Two gripper jaws roll along this rail, and it sets their direction. Datum: gripper centre at the finger faces, x along travel, z up.

It lies against an aluminium housing at z 9.0. M3 screws come up at x ±6.35 and ±19.05, and 3 mm dowels stand at x ±12.7, all at y 7.75. The dowels' pitch may be out by 0.1 mm.

Rollers of 1.5 × 2 mm bear on two flanks at 45°, which would meet at y 2.25, z 7.1. They run from x 6 to 24.7 on either side of the centre. The end ones press with 235 N, or 470 N in a jam.

A clamping bar lies against the underside at z 5.2 and the outer edge at y 10.3, held by an M2 screw at x 0, y 7.75. Roller cages stop at x ±25.4 against M2 screw heads of 4.7 mm. Greased, indoors; 1,000 a year.

Line contact at 235 N on a 1.5 mm roller means about 2,500 MPa, and 3,500 in a jam. Only a hardened, ground flank stands that. 16MnCr5 gives a hard case over a tough core, and nickel plating keeps rust off all but the flanks. The rail is milled, case-hardened, plated and then ground, which leaves the flanks bare: nickel would flake off under the rollers. There the grease keeps rust off.

It is 50.8 mm long, 3.8 mm thick and 7.9 mm wide with the ridge. The ridge is cut flat at y 2.4, and the flanks have lead-ins at both ends so that loaded cages slide in.

One dowel hole is round and locates the rail. The other is a slot, 3.2 mm long and 3.0 mm wide, which takes up 0.1 mm of pitch error either way. The screw holes are 3.2 mm and leave 0.95 mm to the outer edge.

An M2 thread at the centre takes the bar's screw. The end threads sit at y 4.9, where a 4.7 mm head reaches into the cage's path.

The model, in OpenSCAD:

```openscad
// Fixed rail.

$fn = 96;
eps = 0.01;

DRILL_POINT = 140;
EDGE = 0.25;  // broken edges
CORNER_R = 0.4;  // the rail's upright corners

BODY_L = 50.8;
BODY_W = 25.4;
SKIRT_W = 20.3;
BODY_Z = 9.0;  // the face that carries the rails
RAIL_T = 3.8;
TAKE_UP = 0.15;
RIDGE_Y = 2.25;  // where the ridge's flanks would meet
RAIL_IN = 2.4;  // the ridge's flat crest
RAIL_OUT = SKIRT_W / 2 + TAKE_UP;  // the outer edge, which stands 0.15 proud of the housing's side
RAIL_Z = BODY_Z - RAIL_T;
ROLLER_Z = BODY_Z - RAIL_T / 2;
SCREW_Y = 7.75;
SCREW_PITCH = 12.7;
SCREW_X = [for (k = [0:3]) SCREW_PITCH * (k - 1.5)];
DOWEL_X = [-SCREW_PITCH, SCREW_PITCH];
END_SCREW_L = 3;
FIXED_CLEAR_D = 3.2;
DOWEL_D = 3.0;
// inside its round mouth, one of the rail's dowel holes is a slot, which takes up errors of pitch
DOWEL_SLOT_X = DOWEL_X[1];
DOWEL_SLOT_L = 3.2;
END_Y = 4.9;
END_D = 2;
END_PITCH = 0.4;
END_MOUTH = 2.2;
TAP_EDGE = 0.2;

function point_length(d) = d / 2 / tan(DRILL_POINT / 2);

// A blind thread below z = 0 that is full to that depth: the bottoming tap's lead
// runs 1.5 pitches further, and the drill 1.5 more.
module tapped(d, pitch, full, mouth) {
    r = d / 2;
    drill = d - pitch;
    core = drill / 2;
    depth = full + 1.5 * pitch;
    drill_depth = full + 3 * pitch;
    rotate_extrude()
        polygon([
            [0, eps], [mouth / 2 + eps, eps], [r, r - mouth / 2],
            [r, -depth], [core, -depth], [core, -drill_depth],
            [0, -drill_depth - point_length(drill)]
        ]);
}

// A through hole from z = 0 down to -length, with both mouths chamfered.
module sunk_through(d, length, edge) {
    r = d / 2;
    rotate_extrude()
        polygon([
            [0, eps], [r + edge + eps, eps], [r, -edge],
            [r, edge - length], [r + edge + eps, -length - eps],
            [0, -length - eps]
        ]);
}

module outline(inset) {
    translate([0, (RAIL_IN + RAIL_OUT) / 2])
        offset(r = CORNER_R - inset)
            square([BODY_L - 2 * CORNER_R, RAIL_OUT - RAIL_IN - 2 * CORNER_R], center = true);
}

// The rounded bar, with its upper and lower edges chamfered.
module bar() {
    hull() {
        translate([0, 0, RAIL_Z])
            linear_extrude(RAIL_T) outline(EDGE);
        translate([0, 0, RAIL_Z + EDGE])
            linear_extrude(RAIL_T - 2 * EDGE) outline(0);
    }
}

// The space behind the ridge's two flanks, which are chamfered at both ends of the raceway.
module ridge() {
    hull()
        for (out = [-EDGE, EDGE])
            translate([-BODY_L / 2 - out, RIDGE_Y + (EDGE + out) * sqrt(2), ROLLER_Z])
                rotate([-45, 0, 0])
                    cube([BODY_L + 2 * out, BODY_W, BODY_W]);
}

// A rail as it lies on the +y side, with its ridge, screw holes and the threads for the end screws.
module rail_blank(clear_d) {
    difference() {
        intersection() {
            bar();
            ridge();
        }
        for (x = SCREW_X)
            translate([x, SCREW_Y, RAIL_Z - eps])
                cylinder(d = clear_d, h = RAIL_T + 2 * eps);
        for (end = [-1, 1])
            translate([end * BODY_L / 2, END_Y, ROLLER_Z])
                rotate([0, end * 90, 0])
                    tapped(END_D, END_PITCH, END_SCREW_L + 0.2, END_MOUTH);
    }
}

difference() {
    rail_blank(FIXED_CLEAR_D);
    for (x = DOWEL_X)
        translate([x, SCREW_Y, BODY_Z])
            sunk_through(DOWEL_D, RAIL_T, EDGE);
    hull()
        for (side = [-1, 1])
            translate([DOWEL_SLOT_X + side * (DOWEL_SLOT_L - DOWEL_D) / 2, SCREW_Y, RAIL_Z - eps])
                cylinder(d = DOWEL_D, h = RAIL_T + 2 * eps);
    translate([0, SCREW_Y, BODY_Z])  // M2 for the clamping bar
        sunk_through(2, RAIL_T, TAP_EDGE);
}
```
